Top cover of a mains-powered titrator. Millimetres: x right and y back from the front edge's middle, z above the bench.

- Housing, 300 x 192: seam at z 151, curving to 138 in front. 3.5 screws rise at x ±133, from faces at z 137.5 (y 17) and 144 (y 175).
- Burette socket at (−66, 75): 56 across, with an O-ring 58.8 across at z 159.3. Fingers turn a ring, 64 across, above z 165.
- Valve post at (−66, 133): spigot 39.7, flange glued down on z 160.
- Stirrer at (111, 98): 112 across. Spills must fall inside a housing wall of radius 58.5 that ends at the seam.
- Stand: M5 stud at (116.5, 171), foot on z 165 with a hollow 22.8 wide, x 105 to 150. Lower down, its fork straddles a peg in the housing's side at x 152, y 171, z 106. The stand takes 20 N backward at x 158.5, z 381.
- Ethanol wiping.
- 1,500 yearly, five years' tooling.

Four things pass through this cover, and liquid must not follow them. It is moulded in flame-retardant ABS with 3 mm walls, and 7,500 pieces carry the tool.

The burette stands in a well with its floor at z 160. That is 5 mm under the finger ring and leaves 11 mm beside it for fingers. The 57.8 mm hole squeezes the socket's O-ring by 0.5 mm all round. Its lower edge flares to 59.4 mm, so the cover slides down over the ring without cutting it. A 1.2 mm rim keeps puddles back.

Round the stirrer, a lip hangs 5 mm below the seam, 0.4 mm inside the housing's wall. Spills drip off it on the wet side.

The load tips the stand with 20 N x 216 mm = 4.3 N m. Foot and peg, 59 mm apart in height, hold it, and the peg pushes the fork backward with 73 N. Both forces would twist the stand on its single stud: 20 N x 42 mm + 73 N x 35.5 mm = 3.4 N m. A key 22.6 mm long and 5 mm high fits the foot's hollow. It lies 27 mm from the stud and so takes about 130 N at most, or some 11.5 MPa averaged over its tapered end. ABS yields at about 40 MPa.

The stud's 5.5 mm hole lies in the flat top, where a puddle can creep under the foot and down the thread. So a bead of silicone sealant goes round the stud before its nut is tightened, and fills the thread and the 0.25 mm gap round it. It is a neutral-cure grade, as the acid of the common kind attacks zinc. The nut stays in place when the stand comes off, and the seal with it.

The part in build123d (millimetres):

```python
"""Cover."""

from functools import cache
from math import cos, radians, sin, tan
from build123d import *

HALF, DEPTH, FLOOR, WALL, DRAFT = 150, 192, 4, 3, 0.75
FILLET = 1.5
COVER_FRONT, COVER_TOP, COVER_SKIRT, CROWN_END = 152, 165, 14, 100
RAMP = [(30, 158), (100, 169.3), (DEPTH + 4, 175.3)]  # y, z of the raised left half
WELL_R, WELL_FLOOR = 43, 160
TOWERS = [(x, y, top) for x in (-133, 133) for y, top in ((17, 134.5), (175, 144))]
TAB_TOP = 137.5
NICHE_R = 58.5
DRIP_LIP = 5
BX, BY, SPAN = -66, 75, 58  # the cylinder's axis; the valve stands SPAN behind it
VY = BY + SPAN
SX = 111
SY = 98
STIRRER_R = 56
STIRRER_SEAM = 149
CX = 158.5
CY = 171
KNOB_X = -42
SUB = Mode.SUBTRACT
CUT = Mode.INTERSECT


def turned(profile):
    """A body of revolution from (r, z) points; a third number rounds that corner."""
    with BuildPart() as body:
        with BuildSketch(Plane.XZ) as section:
            Polygon(*[p[:2] for p in profile], align=None)
            for r, z, radius in [p for p in profile if len(p) == 3]:
                fillet(section.vertices().sort_by_distance((r, z))[0], radius)
        revolve(axis=Axis.Z)
    return body.part


def solid(profile):
    return turned([(0, profile[0][1]), *profile, (0, profile[-1][1])])


def cone(r, z0, z1, draft=0.0):
    """Radius r at z0, narrowing toward z1 by the draft."""
    return solid([(r, z0), (r - abs(z1 - z0) * tan(radians(draft)), z1)])


def slab(x0, x1, y0, y1, z0, z1, draft=0.0, r=0):
    """A block with these sides at z0, narrowing toward z1 by the draft."""
    with BuildPart() as body:
        with BuildSketch(Plane.XY.offset(z0)), Locations(((x0 + x1) / 2, (y0 + y1) / 2)):
            RectangleRounded(x1 - x0, y1 - y0, r) if r else Rectangle(x1 - x0, y1 - y0)
        extrude(amount=z1 - z0, taper=draft)
    return body.part


def eased(room, r, mouth):
    """The room in a moulding with its sharp corners rounded, but for those at the height of its mouth."""
    corners = []
    for edge in room.edges():
        point = edge @ 0.5
        normals = [face.normal_at(point) for face in room.faces() if edge in face.edges()]
        if abs(point.Z - mouth) > 0.1 and normals[0].get_angle(normals[-1]) > 45 and not room.is_inside(point + (normals[0] - normals[-1]) * 0.1):
            corners.append(edge)
    return room.fillet(r, corners)


def boss(z0, z1, screw):
    """A boss from its root z0 to z1, cored for a thread-forming screw."""
    return cone(screw + 0.2, z1, z0, -0.6) - cone(0.4 * screw + 0.03, z1, z0, 0.5)


def tub(inset, low):
    lean = 30 * tan(radians(DRAFT))
    return slab(inset - HALF - lean, HALF + lean - inset, -HALF, DEPTH + lean - inset, 170, low, DRAFT)


@cache
def crown(drop):
    """All that lies under the cover's curved top, lowered by drop."""
    with BuildPart() as body:
        with BuildSketch(Plane.YZ):
            with BuildLine():
                flat = Line((DEPTH + 60, COVER_TOP - drop), (CROWN_END, COVER_TOP - drop))
                arc = TangentArc(flat @ 1, (0, COVER_FRONT - drop), tangent=(-1, 0))
                Polyline(arc @ 1, (-60, COVER_FRONT - drop - 16), (-60, -60), (DEPTH + 60, -60), flat @ 0)
            make_face()
        extrude(amount=HALF + 60, both=True)
    return body.part


def stirrer_cone(grow, low):
    return cone(STIRRER_R + grow + 0.2, STIRRER_SEAM + 20, low, 0.55)


def cover_form(inset):
    """The cover's outside or, inset, the room under it."""
    with BuildPart() as ramp:
        with BuildSketch(Plane.YZ):
            with BuildLine():
                arc = ThreePointArc(*[(y, z - inset) for y, z in RAMP])
                Polyline(arc @ 1, (RAMP[2][0], 150 - inset), (RAMP[0][0], 150 - inset), arc @ 0)
            make_face()
        extrude(amount=HALF + 5, both=True)
        split(bisect_by=Plane((3 - 1.15 * inset, 0, COVER_TOP), z_dir=(-cos(radians(30)), 0, -sin(radians(30)))))
        if inset:
            fillet(ramp.edges().filter_by(GeomType.ELLIPSE), FILLET)
    with BuildPart() as well:
        with BuildSketch(Plane.XY.offset(WELL_FLOOR - inset + 20)), Locations((BX, VY / 2)):
            SlotCenterToCenter(VY, 2 * (WELL_R + inset + 20 * tan(radians(2))), rotation=90)
        extrude(amount=-20, taper=2)
        if not inset:
            fillet(well.edges().group_by(Axis.Z)[0], FILLET)
    with BuildPart() as body:
        add(crown(inset))
        add(ramp.part)
        add(slab(inset - HALF - 0.3, HALF + 0.3 - inset, inset - 0.1, DEPTH + 0.4 - inset, 130, 180, 1), mode=CUT)
        add(well.part, mode=SUB)
        with Locations((SX, SY)):
            add(stirrer_cone(0.3 + inset, 120), mode=SUB)
    return body.part


with BuildPart() as cover:
    add(cover_form(0))
    add(crown(COVER_SKIRT), mode=SUB)
    add(eased(cover_form(WALL), FILLET, 130), mode=SUB)
    for x, y, top in TOWERS:
        add(Pos(x, y) * boss(176, max(top, TAB_TOP), 3.5) & cover_form(WALL / 2))
    with Locations((BX, BY)):
        add(cone(33.3, WELL_FLOOR, WELL_FLOOR + 1.2, 20))
        add([cone(28.8, 150, 170, -0.6), cone(29.7, WELL_FLOOR - WALL, WELL_FLOOR, 35)], mode=SUB)
    lip = Pos(SX, SY) * turned([(NICHE_R - 1.85, 140), (NICHE_R - 0.5, 140), (NICHE_R - 0.35, 153), (NICHE_R - 2, 153)])
    add((lip & tub(WALL + 0.3, FLOOR) & crown(COVER_SKIRT)) - crown(COVER_SKIRT + DRIP_LIP))  # it drips inside the body's wall
    add(slab(CX - 16.5, CX - 14, CY - 11.3, CY + 11.3, COVER_TOP, COVER_TOP + 5, 3))  # key for the bracket
    with Locations((BX, VY)):
        add(cone(19.95, 150, 170), mode=SUB)
    with Locations((CX + KNOB_X, CY)):
        add(cone(2.75, 150, 170), mode=SUB)  # for the stand's stud, sealed with silicone under its nut

result = cover.part
```
